We need 2,000,000 sleeves a year that clamp the aramid yarn of a fibre cord onto a brass post, against a pull of 50 N. The cord can also pull the sleeve sideways with 15 N. From the face of the plastic collar in front, the post is 2.4 mm across and 4 mm long, with three shallow grooves, and the cord's 1.6 mm jacket begins where it ends; a shrink tube with a wall of about 0.3 mm must then grip a round 2 mm at the sleeve's rear, and all of it lies in a boot whose bore is 4.1 mm at its narrowest and closes in from 6.7 mm.

The sleeve has to slide on loosely over spread yarn and then stay closed, which calls for a soft metal. Drawn brass C260 tube, 3.4 mm with a 0.3 mm wall, is bought annealed, as drawing hardens it, then sawn to length, deburred and crimped at assembly. Its 2.8 mm bore leaves 0.2 mm round the post for yarn, and with the shrink tube on it still clears the boot.

The front 4 mm are pressed to a hexagon, 2.93 mm across flats. That size keeps the tube's own section of 2.9 mm² when closed on a 2.4 mm post, so the metal isn't squeezed lengthwise. The yarn's own thickness is left out of this, so the crimp size needs a test. Behind it, a 0.3 mm flare leads back to the round tube, and 2 mm stay round for the shrink tube. The total is 6.3 mm, which ends inside the boot's wide part. At the rear end, the side pull of 15 N has a lever of 2.3 mm to the post's end. That is 35 N·mm, or about 22 MPa where the flare starts, which annealed brass bears easily.

CAD program (CadQuery, mm):

```python
"""Crimp sleeve. As crimped: a hexagon on the post, and still round behind it."""

import math

import cadquery as cq

POST_D = 2.4
CRIMP_L = 4.0
SLEEVE_D, SLEEVE_WALL, SLEEVE_L, CRIMP_AF, BELL_L = 3.4, 0.3, 6.3, 2.93, 0.3  # short, as it is the lever of a side pull


def turned(*points):
    """A solid of revolution about x, from its half section of (x, diameter) points."""
    return (
        cq.Workplane("XY")
        .polyline([(x, d / 2) for x, d in points])
        .close()
        .revolve(360, (0, 0, 0), (1, 0, 0))
    )


bore, bell = SLEEVE_D - 2 * SLEEVE_WALL, CRIMP_L + BELL_L
corner_r = CRIMP_AF / 2 / math.cos(math.pi / 6)
hexagon = [(corner_r * math.cos(i * math.pi / 3), corner_r * math.sin(i * math.pi / 3)) for i in range(6)]
sleeve = (
    cq.Workplane("YZ")
    .polyline(hexagon)
    .close()
    .circle(POST_D / 2)
    .extrude(CRIMP_L)
    .union(turned((CRIMP_L, POST_D), (bell, bore), (SLEEVE_L, bore), (SLEEVE_L, SLEEVE_D), (bell, SLEEVE_D), (CRIMP_L, POST_D + 2 * SLEEVE_WALL)))
)

result = sleeve
```
